End piece of a belt actuator; it houses the sliding idler. Millimetres: x outward from the beam's end, y from the centre plane, z from the bed.
- Beam: 70 wide to z 28.5, 47 wide to z 45.8; only the beam may touch the bed. M5 threads at (y -29, z 6) and (29, 23.5). 5 mm dowels stand out 8 at (29, 6) and (-29, 23.5).
- Belt: two runs within y ±9.2, z 23 to 38.
- Idler holder: 29.9 wide, 37.9 high, 37 long, centred at z 30.5; it slides between x 18 and 60.
- A steel plate at x 60 takes the idler's pull and presses on this part with up to 494 N towards the beam.
- Two end stops: 5.95 mm spigots, 6 long, at y ±15.5, z 29.
- Seal band, 27 wide, at z 45.8, held down by a bar 8 wide with M3 screws at x 5.25, y ±16.
- An M3 earth terminal.
- 1,500 a year.

The belt's pull arrives through the outer plate and presses the block onto the beam. The walls work in compression, and two M5 screws through 5.5 mm holes only hold the block in place. That allows a hollow 6063 extrusion, with the belt's 22 × 20 mm window and three weight-saving cells already in the profile.

From the outer end a 30 × 38 mm pocket is milled 42 mm deep, 0.05 mm clear of the holder on each side. It leaves an 18 mm wall towards the beam, which takes the spigots.

The block's top is at z 55, 5.5 mm above the pocket. Over the last 10.5 mm it steps down to 45.8 mm, level with the beam, so the band lies flat under its bar.

One dowel hole is reamed to 5 mm and the other is 5.3 mm, so the two cannot fight. The foot stands 0.5 mm off the bed. The earth thread is in the side ledge. The block is powder coated on the outside only. The pocket, holes and threads are masked: a coat of 0.06 mm or more on each wall would jam the holder, which has only 0.05 mm. The face against the beam and an 8 mm circle round the earth thread also stay bare, or the coat would insulate the earth terminal.

CAD program (FreeCAD, mm):

```python
"""End block. Here x runs towards the beam: the beam's end is x = 0 and the block's outer end x = -60."""

import math

import FreeCAD as App
import Part
from FreeCAD import Vector

STROKE = 400
BODY_L, BODY_W, BODY_H = STROKE + 130, 70, 45.8
LEDGE_H, UPPER_W = 28.5, 47
FOOT_R, LEDGE_R, TOP_R = 2, 2.5, 3
FOOT_GAP = 0.5  # under the pieces at both ends, so that the body alone seats on the bed
PORT_Y = 29
PORT_Z = (6, 23.5)
DOWEL_D = 5
DOWEL_IN = 8
DOWEL_FREE = 5.3  # in an end piece the lower dowel locates in H7, and the upper only clocks in this hole
BELT_Z = 30.5
CENTRES = 612
WINDOW_W, WINDOW_H, WINDOW_R = 22, 20, 5
BAR_SCREWS = 32
END_L = 60
END_H = 55
STEP_L = 10.5
POCKET_W = 30
POCKET_H = 38
POCKET_R = 6.5
FORK_BACK = 22.5
FORK_FRONT = 14.5
SLACK = 3
LEDGE_EARTH = (-54, -28.5, LEDGE_H)  # M3 earth terminal
STOP_Y = 15.5
STOP_Z = 29
SPIGOT_D = 6
SPIGOT_L = 6
STOP_PLATE_T = 13
FRONT = -33.5  # front of the drive unit at the beam's other end, from the motor's axis
TOWER_X = BODY_L + STOP_PLATE_T
DRIVE_X = TOWER_X - FRONT
IDLER_X = DRIVE_X - CENTRES
TAKE_UP = END_L + IDLER_X - FORK_BACK
POCKET_DEPTH = TAKE_UP + FORK_BACK + FORK_FRONT + SLACK
LEAD_IN = 0.4  # chamfer of seats, pilots and reamed holes
CLEARANCE = {2: 2.2, 3: 3.4, 4: 4.5, 5: 5.5}
COARSE = {2: 0.4, 3: 0.5, 4: 0.7, 5: 0.8, 6: 1}
UP = Vector(0, 0, 1)
AFT = Vector(1, 0, 0)
BOTH = (-1, 1)


def ties(x):
    """The two screws of an end, on one diagonal of the body's ports."""
    return [(x, -PORT_Y, PORT_Z[0]), (x, PORT_Y, PORT_Z[1])]


def dowels(x):
    """The two dowels of an end, on the other diagonal."""
    return [(x, PORT_Y, PORT_Z[0]), (x, -PORT_Y, PORT_Z[1])]


def stops(x):
    return [(x, side * STOP_Y, STOP_Z) for side in BOTH]


def bar_screws(x, z=BODY_H):
    return [(x, side * BAR_SCREWS / 2, z) for side in BOTH]


def box(u0, u1, v0, v1, r=0):
    return [(u0, v0, r), (u1, v0, r), (u1, v1, r), (u0, v1, r)]


def centred(w, h, r=0, v=0):
    return box(-w / 2, w / 2, v - h / 2, v + h / 2, r)


def flipped(corners):
    return [(-u, v, r) for u, v, r in reversed(corners)]


def symmetric(half):
    return half + flipped(half)


def stepped(top):
    """The ledged outline that end block and end plate share."""
    return symmetric([(BODY_W / 2, FOOT_GAP, FOOT_R), (BODY_W / 2, LEDGE_H, LEDGE_R), (UPPER_W / 2, LEDGE_H, 0.5), (UPPER_W / 2, top, TOP_R)])


WINDOW = centred(WINDOW_W, WINDOW_H, WINDOW_R, BELT_Z)
END_CELLS = [box(18, 24, 3, 23, 2), flipped(box(18, 24, 3, 23, 2)), box(-15, 15, 3, 9, 2)]
POCKET = centred(POCKET_W, POCKET_H, POCKET_R, BELT_Z)


def outline(corners, x=0):
    """A wire across the beam at x through the square corners, each rounded by its radius."""
    points = [Vector(x, u, v) for u, v, r in corners]
    arcs = []
    for i, (u, v, r) in enumerate(corners):
        point = points[i]
        back = (points[i - 1] - point).normalize()
        ahead = (points[(i + 1) % len(points)] - point).normalize()
        middle = point + (back + ahead) * (r * (1 - math.sqrt(0.5)))
        arcs.append((point + back * r, middle, point + ahead * r))
    edges = []
    for i, arc in enumerate(arcs):
        edges.append(Part.LineSegment(arcs[i - 1][2], arc[0]).toShape())
        edges.append(Part.Arc(*arc).toShape())
    return Part.Wire(edges)


def prism(corners, x, length):
    """The outline at x, extruded along x."""
    return Part.Face(outline(corners, x)).extrude(Vector(length, 0, 0))


def bore(points, out, d, depth, lead=0):
    """Flat-bottomed holes into the face that looks along out, with a chamfer at the mouth."""
    tools = []
    for point in points:
        tools.append(Part.makeCylinder(d / 2, depth, Vector(*point), out * -1))
        if lead:
            tools.append(Part.makeCone(d / 2 + lead, d / 2, lead, Vector(*point), out * -1))
    return tools


def tapped(points, out, d, depth):
    """Blind threads; the core hole runs three pitches deeper."""
    return bore(points, out, d, depth) + bore(points, out, d - COARSE[d], depth + 3 * COARSE[d])


def reamed(points, out, d, depth):
    """Blind H7 holes; the pilot hole runs 1 deeper."""
    return bore(points, out, d, depth, LEAD_IN) + bore(points, out, d - 0.2, depth + 1)


def doweled(x, out, depth):
    """An end piece's holes for the two dowels."""
    locating, clocking = dowels(x)
    return reamed([locating], out, DOWEL_D, depth) + bore([clocking], out, DOWEL_FREE, depth, LEAD_IN)


def funnel(width, height, r, x, size):
    """The chamfer round an opening on the belt's line, in a face that looks along -x."""
    mouth = centred(width + 2 * size, height + 2 * size, r + size, BELT_Z)
    throat = centred(width, height, r, BELT_Z)
    return Part.makeLoft([outline(mouth, x), outline(throat, x + size)], True, True)


block = prism(stepped(BODY_H), 0, -STEP_L)
block = block.fuse(prism(stepped(END_H), -STEP_L, STEP_L - END_L)).removeSplitter()

voids = [prism(void, 0, -END_L) for void in (WINDOW, *END_CELLS)]
voids.append(prism(POCKET, -END_L, POCKET_DEPTH))
voids.append(funnel(POCKET_W, POCKET_H, POCKET_R, -END_L, LEAD_IN))
voids += bore(ties(0), AFT, CLEARANCE[5], END_L)
voids += doweled(0, AFT, DOWEL_IN + 1)
voids += reamed(stops(0), AFT, SPIGOT_D, SPIGOT_L + 1)
voids += tapped([*bar_screws(-STEP_L / 2), LEDGE_EARTH], UP, 3, 6)
for void in voids:
    block = block.cut(void)

result = block.removeSplitter()
Part.show(result)
```
